Between a gear motor and its stand goes a plate that also sets the tension of the motor's belt. Datum: motor axis, top of the stand at z = 0.

The motor's mounting face must lie at z = 5. It has a pilot of 29.96 mm, 2 mm long, and four M4 threads on 41 at 0, 90, 180 and 270°. Its shaft points down and carries a pulley whose 26 mm hub ends at z −2.7.

The stand has a 57 mm bore and M4 threads at (±23, ±23). The plate must shift 1.5 mm each way along x and then hold against a belt pull of 140 N. Fitters will reset it during service.

Stay within x ±33 and y ±35 at mid-travel. Dry air, 120 a year.

The plate has to slide, then stay put. Four slots give the 3 mm of travel. Four M4 screws at about 2 kN each hold 1.2 kN at a friction of 0.15, far above the belt's 140 N.

I mill it from stainless 303, so the washers do not bite into the slots' edges each time the belt is reset. Spigot, pilot bore and holes are cut from below in one set-up, then the top is faced.

The motor's face fixes the plate at 5 mm. A spigot 2 mm deep adds thickness where the motor's countersunk screws sit, and their heads end flush with it, above the pulley. It is 53.8 mm across, so it has 1.6 mm all round in the 57 mm bore. That leaves the 1.5 mm of slide free each way; past it the spigot stops the plate, before the slots would at 1.75 mm.

The outline is 60 mm square with its corners cut by 7 mm.

The model, in build123d:

```python
"""Motor adapter."""

import math
from build123d import *

CLEAR = {2: 2.4, 2.5: 2.9, 3: 3.4, 4: 4.5, 5: 5.5}
SINK = 2.24  # ISO 10642 head, in thread diameters
LEAD = 0.3  # lead-in chamfer


def ring_of(d, count, start=0):
    return [(d / 2 * math.cos(math.radians(start + 360 * k / count)), d / 2 * math.sin(math.radians(start + 360 * k / count))) for k in range(count)]


def corners(x, y, at=(0, 0)):
    return [(at[0] + i * x, at[1] + j * y) for i in (-1, 1) for j in (-1, 1)]


ACT_PILOT = 30
ACT_PCD = 41
SHORT_TURN = 225
PEDESTAL_BORE = 57
ADAPTER_W, ADAPTER_T, ADAPTER_CUT, ADAPTER_BOLTS = 60, 5, 7, corners(23, 23)
ADAPTER_SPIGOT, ADAPTER_SLIDE = 2, 3  # the adapter slides on its slots and tightens the drive belt
ADAPTER_BOSS = PEDESTAL_BORE - ADAPTER_SLIDE - 0.2


def outline(profile):
    """The (r, z) corners of a turned section from its (diameter, z) or (diameter, z, chamfer) corners."""
    points = []
    for k, (d, z, *c) in enumerate(profile):
        for e, w, *_ in (profile[k - 1], profile[(k + 1) % len(profile)]) if c else ():
            run = math.hypot((e - d) / 2, w - z)
            points.append((d / 2 + (e - d) / 2 * c[0] / run, z + (w - z) * c[0] / run))
        points += [] if c else [(d / 2, z)]
    return points


def section(profile):
    with BuildSketch(Plane.XZ) as sketch:
        Polygon(*outline(profile), align=None)
    return sketch.sketch


def turned(profile):
    with BuildPart() as part:
        revolve(section(profile), Axis.Z)
    return part.part


class PilotHole(BasePartObject):
    def __init__(self, d, deep):
        super().__init__(turned([(0, 0), (d + 2 * LEAD, 0), (d, -LEAD), (d, -deep), (0, -deep)]), mode=Mode.SUBTRACT)


def from_below(points, z):
    return [Location((x, y, z), (180, 0, 0)) for x, y in points]


def cut_corners(x0, x1, width, left, right):
    half = width / 2
    points = [(x0 + left, -half), (x1 - right, -half), (x1, right - half), (x1, half - right), (x1 - right, half), (x0 + left, half)]
    return points + ([(x0, half - left), (x0, left - half)] if left else [])


ADAPTER = cut_corners(-ADAPTER_W / 2, ADAPTER_W / 2, ADAPTER_W, ADAPTER_CUT, ADAPTER_CUT)
SHORT_BOLTS = ring_of(ACT_PCD, 4, 45 + SHORT_TURN)

with BuildPart() as adapter:
    with BuildSketch():
        Polygon(*ADAPTER, align=None)
        with Locations(*ADAPTER_BOLTS):
            SlotCenterToCenter(ADAPTER_SLIDE, CLEAR[4], mode=Mode.SUBTRACT)
    extrude(amount=ADAPTER_T)
    with BuildSketch():
        Circle(ADAPTER_BOSS / 2)
    extrude(amount=-ADAPTER_SPIGOT)
    with Locations((0, 0, ADAPTER_T)):
        PilotHole(ACT_PILOT, ADAPTER_T + ADAPTER_SPIGOT)
    with Locations(*from_below(SHORT_BOLTS, -ADAPTER_SPIGOT)):
        CounterSinkHole(CLEAR[4] / 2, SINK * 4 / 2, counter_sink_angle=90)

result = adapter.part
```
